The lower table of a press is covered by face plates. Along two tracks, shut moulds of 6.5 t roll on from a trolley. This part is the track.

- Track centres lie 587 each side of the table's middle. The neighbouring face plates leave 464 to 710 free.
- The table is 1500 deep and 60 thick. The other faces stand 19.7 above it, and the track must be level with them.
- Under the track's centre line, 380 in front of and behind the middle, sit the screws that hold the table to its lifting cushions. They must be reached without taking off the other faces.
- Rolling load: about 32 kN a track. In pressing, the mould lies on it too.
- One pattern for both sides; 20 a year.

Making the track a piece of its own meets two needs at once: a worn track can be changed, and lifting it bares the cushion screws.

It is 240 wide, which leaves 3 mm to each neighbour, and runs the table's full 1500. I laser-cut it from 25 mm S355, mill both faces and grind it to 19.7, level with the other faces; 20 mm plate can come too thin and too uneven for that. The table backs it everywhere, so it doesn't bend, and the pressure under the wheels decides. Four wheels a track, 60 in diameter and 30 wide, carry 8 kN each and press with 0.418 x √(8000 x 210000 / (30 x 30)) = 571 MPa. S355 starts to yield under such a line at about 1.67 x 345 = 576 MPa. But the screws' seats, 26.9 wide and 22 off the centre line, take 6.5 of such a wheel's width as it passes, and there it presses with 571 x √(30 / 23.5) = 645 MPa, which is too much. The wheels' size isn't given and must be known before the track is made: these wheels, and smaller or fewer ones, would mark S355 and need a hardened track.

Seven M12 countersunk screws hold it from above, so no head stands in a wheel's way. Their seats go 6.7 deep and leave 13 mm below. They sit 22 to either side of the centre line and at least 100 from the cushion screws, whose heads lie in the table below.

The same piece fits left and right, as the table's threads follow its pattern on both sides.

It weighs 55 kg and lies level with its neighbours, and the gaps of 3 mm let no hand in, so a plain strip couldn't be lifted out safely. Two M10 threads therefore go right through it, 600 in front of and behind its middle and 22 to opposite sides of the centre line, which keeps them 2 clear of a wheel 30 wide. Eye bolts in them lift it; each may carry 170 kg with its sling at 45 degrees, and gets 28. If the track sticks, long screws in the same threads first push it off the table, and then make way for the eye bolts.

The part in FreeCAD (millimetres):

```python
"""Strip. x = 0 is the track's centre line, y = 0 the table's middle with the front at -y, and z = 0 the table's top."""

import FreeCAD as App
import Part
from FreeCAD import Vector

GROUND = 0.3  # the finished strip is this much thinner than FACE_T
PLATEN_D = 1500
FACE_T = 20
STRIP_W = 240
STRIP_SCREWS = [(-22, -505), (22, -540), (-22, -70), (22, -160), (-22, 280), (22, 200), (-22, 530)]
STRIP_EYES = [(-22, -600), (22, 600)]  # M10 threads for eye bolts, or for screws that push it off the table
CLEAR = {3: 3.4, 5: 5.5, 6: 6.6, 8: 9, 10: 11, 12: 13.5, 16: 17.5, 20: 22}
DOWN = Vector(0, 0, -1)


def tapped_through(point, size, wall):
    return Part.makeCylinder(size / 2, wall + 1, point, DOWN)


def countersunk(point, wall):
    """For ISO 10642 M12."""
    sink = 26.9
    hole = Part.makeCylinder(CLEAR[12] / 2, wall + 1, point, DOWN)
    return hole.fuse(Part.makeCone(sink / 2, 0, sink / 2, point, DOWN))


FACE_TOP = FACE_T - GROUND
STRIP_HOLES = [countersunk(Vector(x, y, FACE_TOP), FACE_T) for x, y in STRIP_SCREWS]
STRIP_HOLES += [tapped_through(Vector(x, y, FACE_TOP), 10, FACE_T) for x, y in STRIP_EYES]

part = Part.makeBox(STRIP_W, PLATEN_D, FACE_TOP, Vector(-STRIP_W / 2, -PLATEN_D / 2, 0))
for hole in STRIP_HOLES:
    part = part.cut(hole)

result = part.removeSplitter()
Part.show(result)
```
